We need the cross member that lies on the floor at each end of a robot's stand, 800 a year. Take its mid-length as datum. Two sills, 120 mm wide and 80 mm high, butt against its inner side with their centres 320 mm either way. Beyond each sill a 15 mm anchor plate is welded along the same side, from 380 to 715 mm. The stand may be at most 1.7 m across.

When the robot brakes hard, the floor pushes up on one end of the beam with 18 kN, while the sill holds it down. The hall is dusty and is hosed now and then, so water must not collect anywhere. Everything is welded in one jig.

The end outside the sill works as a cantilever: 18 kN × 365 mm = 6.6 kN m. A box tube of 120 × 80 × 5 mm has a section modulus of about 47,600 mm³, so it carries 138 MPa against S235's yield of 235. A 3 mm wall would carry about 216, too close to yield.

The 80 mm height matches the sills, so the frame is flush on top and both weld along their full height. The length of 1,490 mm runs 30 mm past each anchor plate's weld and stays well inside 1.7 m.

S235 tube is sawn to length and needs no other shaping. The ends are left open for welded caps. A 6 mm hole at mid-length, in the underside, lets hot air out while the caps are welded. It is no drain: the beam lies flat on the floor, which covers the hole, so hosing could let water in and keep it there. Left open, the hole would thus miss the need that no water collects. Once the welded frame has cooled, it is laid on its side, and the hole is welded shut and ground flush, which leaves the tube closed all round.

The part in build123d (millimetres):

```python
"""Floor beam. It is drawn along z, with its mid-length at z = 0 and its underside facing -y."""

from functools import cache
from build123d import *

BEAM_W = 120
BEAM_H = 80
BEAM_LENGTH = 1490
TUBE_WALL = 5
TUBE_R = 8
VENT = 6
DOWN = (Align.CENTER, Align.CENTER, Align.MAX)
CUT = Mode.SUBTRACT
SIDE = Rot(90, 0, 0)


def holes(places, d, depth, over=0):
    """Plain holes; each place lies on the face, with z pointing out of it."""
    with Locations(*[at * Pos(0, 0, over) for at in places]):
        Cylinder(d / 2, depth + over, align=DOWN, mode=CUT)


def box_tube(width, height, length):
    with BuildPart() as tube:
        with BuildSketch():
            RectangleRounded(width, height, TUBE_R)
            RectangleRounded(width - 2 * TUBE_WALL, height - 2 * TUBE_WALL, TUBE_R - TUBE_WALL, mode=CUT)
        extrude(amount=length / 2, both=True)
        holes([Pos(0, -height / 2, 0) * SIDE], VENT, TUBE_WALL)  # vent for welding; welded shut once the frame has cooled
    return tube.part


@cache
def make_floor_beam():
    return box_tube(BEAM_W, BEAM_H, BEAM_LENGTH)


result = make_floor_beam()
```
